A camera inside the nose of an autonomous scrubber looks 25° down at the floor through a pane 112 × 76 × 2 mm, its corners rounded to 11 mm. This cover closes the opening in the nose and carries the pane, centred 14 mm above the opening's mid height. From the front the opening measures 148 mm high, 244 mm wide below and 152 mm above, its corners rounded to 20 mm below and 16 mm above. The nose's skin, 6 mm thick, leans back 15.5°. Parallel to it, 70 mm behind its outer face, stands a steel mast with two M4 threads 220 mm apart at the opening's mid height. The camera, 90 mm wide, reaches 49 mm forward of the mast. The cover goes on before the skin. Knocks and splashes come from outside. Tools open in two halves without slides, and 200 covers are wanted yearly.

The pane has to be out of the way of knocks, yet clear of the camera. I set it in a pocket 16 mm deep and parallel to the skin. Its seat is then 54 mm ahead of the mast, which leaves about 5 mm between pane and camera, and 2 mm behind the pocket's floor.

The pocket's floor is open in the middle and keeps a ledge round the edge. The pane is glued onto 5 to 6 mm of it, from outside, so splashes press it onto its seat.

The rest is an ABS shell with 2.5 mm walls that stands on the mast and ends flush with the skin, its front edges rounded to 3 mm. Injection moulding forms shell, pocket and ears together.

All walls draw fore and aft with 1° of draft. The screw holes in the two ears follow that direction too. They are 5.2 mm wide, because the M4 screws stand at 15.5° to them. The skin then covers ears and screws.

The model, in CadQuery:

```python
"""Hatch, drawn in its place on the machine: x forward, y left, z up, origin on the floor under the rear axle. The opening's mid height is at z = 906."""

from math import cos, hypot, radians, sin, tan
import cadquery as cq

WALL = 6
NOSE_X, NOSE_KNEE_Z, NOSE_LEAN = 1262, 645, 15.5
WINDOWS = {"hatch": [(-122, 832, 20), (-76, 980, 16)]}
MAST_DEPTH = 70
BEZEL_WALL = 2.5
DRAFT = 1
HATCH_MOUTH = [(-57, 881, 12), (-57, 959, 12)]
HATCH_DEPTH = 16
EAR = 8
EAR_HOLE = 5.2
SIDES = (-1, 1)  # right, left

LEAN = radians(NOSE_LEAN)
BROW = cq.Plane(origin=(NOSE_X, 0, NOSE_KNEE_Z), xDir=(0, 1, 0), normal=(cos(LEAN), 0, sin(LEAN)))


def brow_x(z, back):
    """The x, at height z, of the plane that lies back behind the brow."""
    return NOSE_X - (z - NOSE_KNEE_Z) * tan(LEAN) - back / cos(LEAN)


def slab(low, high):
    """All that lies between two offsets from the brow."""
    return cq.Workplane(BROW).workplane(offset=low).rect(400, 1000).extrude(high - low)


HATCH_FLOOR_X = brow_x(sum(c[1] for c in HATCH_MOUTH) / 2, HATCH_DEPTH)
BEZEL_SCREWS = {"hatch": (110, 906)}  # (y, z) on the mast


def drafted(half, x, inset, sense=1):
    """A prism along x that has this outline at x, and narrows forward (1) or backward (-1) by the draft."""
    (y0, z0, r0), (y1, z1, r1) = half
    inset -= sense * 100 * tan(radians(DRAFT))
    slope = (y1 - y0) / (z1 - z0)
    shift = inset * hypot(1, slope)
    low, high = z0 + inset, z1 - inset
    y_low = y0 + slope * (low - z0) + shift
    y_high = y0 + slope * (high - z0) + shift
    outline = (
        cq.Sketch()
        .polygon([(y_low, low), (-y_low, low), (-y_high, high), (y_high, high), (y_low, low)])
        .vertices("<Y")
        .fillet(r0 - inset)
        .reset()
        .vertices(">Y")
        .fillet(r1 - inset)
        .reset()
    )
    return cq.Workplane("YZ", origin=(x - 100, 0, 0)).placeSketch(outline).extrude(200, taper=sense * DRAFT)


def bezel_form(inset=0.0):
    """What fills the window of the nose, from its front back to the mast; inset, the room inside it."""
    window = WINDOWS["hatch"]
    recess = drafted(HATCH_MOUTH, HATCH_FLOOR_X, -inset, -1).intersect(slab(-HATCH_DEPTH - inset, 150))
    return (
        drafted(window, brow_x(window[1][1], WALL), 0.5 + inset)
        .intersect(slab(-MAST_DEPTH - inset, -inset))
        .cut(recess)
        .faces(cq.selectors.DirectionMinMaxSelector(BROW.zDir))
        .edges()
        .fillet(3 - inset)
    )


def make_hatch():
    y, z = BEZEL_SCREWS["hatch"]
    ears = (
        cq.Workplane("YZ")
        .center(0, z)
        .rect(2 * (y + EAR), 2 * EAR)
        .extrude(NOSE_X)
        .edges("|X")
        .fillet(EAR / 2)
        .intersect(slab(-MAST_DEPTH, -MAST_DEPTH + BEZEL_WALL))
    )
    holes = (
        cq.Workplane("YZ", origin=(brow_x(z, MAST_DEPTH), 0, 0))
        .pushPoints([(s * y, z + BEZEL_WALL / 2 * sin(LEAN)) for s in SIDES])
        .circle(EAR_HOLE / 2)
        .extrude(10, both=True)
    )
    return (
        bezel_form()
        .union(ears)
        .cut(bezel_form(BEZEL_WALL))
        .cut(holes)
        .cut(drafted(HATCH_MOUTH, HATCH_FLOOR_X, 7))
    )


result = make_hatch()
```
